This plate is the moving part of a holding brake. Six springs at radius 23 push it with 125 N against a friction disc, whose lining runs from radius 17.5 to 20.6. An electromagnet on the other side draws it back 0.2 mm. The magnet's inner pole spans radius 6.5 to 12.5 and its outer pole 20 to 26, and it sends about 0.34 mWb through the plate.

Three fixed posts, 4 across, at radius 23.1 and 120 degrees apart, must keep it from turning while it slides; it takes up to 0.95 N m. Their length will be cut to suit your thickness, but the gap must stay within 0.04. The shaft through the middle is 12.4 across at most here, and the housing's bore is 52.8. 120,000 a year.

The plate has to carry flux, so it is low-carbon steel, DC01. The tightest section is the ring at the edge of the inner pole: 2π x 12.5 x 2.8 = 220 mm², so 0.34 mWb makes 1.5 T, which this steel carries. That settles the thickness at 2.8.

At 52 across it reaches the outer pole's rim and clears the housing by 0.4 a side. The 13.5 bore clears the shaft.

Three open notches, 4.25 wide, ride on the posts with 0.125 a side. If one post took all the torque, it would press with 0.95 / 0.0231 = 41 N, which is little for a 2.8 edge.

It is pierced, notched and blanked flat, then ground on both faces, because a stamped sheet's thickness would eat up the gap's tolerance. Blackening adds only about a micrometre, but by itself it holds off rust only slightly. The oil dip that usually follows must be left out, since oil on the friction face would let the brake slip; the plate is kept dry and packed against damp until it is built in.

The part in build123d (millimetres):

```python
"""Brake armature. Three notches ride on the spacers and take the braking torque."""

from build123d import *

BRAKE_D = 52
SPACER_R = 23.1
SPACER_ANGLES = (60, 180, 300)
ARMATURE_T = 2.8
ARMATURE_BORE = 13.5
NOTCH_W = 4.25

with BuildPart() as armature:
    with BuildSketch():
        Circle(BRAKE_D / 2)
        Circle(ARMATURE_BORE / 2, mode=Mode.SUBTRACT)
        with Locations([Rot(Z=a) * Pos(SPACER_R + NOTCH_W, 0) for a in SPACER_ANGLES]):
            SlotCenterToCenter(2 * NOTCH_W, NOTCH_W, mode=Mode.SUBTRACT)
    extrude(amount=ARMATURE_T)

result = armature.part
```
